- Cushions the rear end of a 213 g battery in a racing drone and takes up differences in pack length.
- Two per craft, 600 a year.
- Each lies on a flat nylon shelf in a bay of 39.5 × 44.5 mm. Datum: the bay's centre. A window of 18 × 32 mm in the middle of the shelf must stay open. The pads lie on either side of it, their centres 14.5 mm from the datum along the bay's 39.5 mm.
- The battery's strap, 20 mm wide and 1.5 mm thick, runs round the pack's end over the middle of the window and passes between the pads.
- Gap between shelf and pack: 4.5 mm with the nose shut.
- At full thrust, 4 × 16 N on a craft of 715 g, the pack pushes back with 19 N, shared by the two.
- Packs are changed many times a day, so a pad must stay put when one slides in or out.

The shelf leaves a strip of 10.7 mm on each side of its window, and the strap covers the inner 1 mm of it. A pad 8 mm wide and 34 mm long fits in the other 9.7 mm with room to place it by hand. Its corners are rounded 2 mm.

It is laser-cut from 6 mm self-adhesive foam: a flat outline needs no tool, and the adhesive holds it when packs slide past. In the 4.5 mm gap the foam is squeezed by 1.5 mm, a quarter of its thickness, so a slightly short pack is still held.

At full thrust the two pads carry 19 N / 537 mm² = 35 kPa. How far the chosen foam gives under that is to be tested.

CAD program (build123d, mm):

```python
"""Battery pad, drawn about its own centre, which lies 14.5 mm from the bay's centre along X. Its adhesive face is at Z = 0, on the shelf."""

from build123d import *

FOAM_W = 8
FOAM_L = 34
FOAM_T = 6
FOAM_R = 2

with BuildPart() as pad:
    with BuildSketch():
        RectangleRounded(FOAM_W, FOAM_L, FOAM_R)
    extrude(amount=FOAM_T)

result = pad.part
```
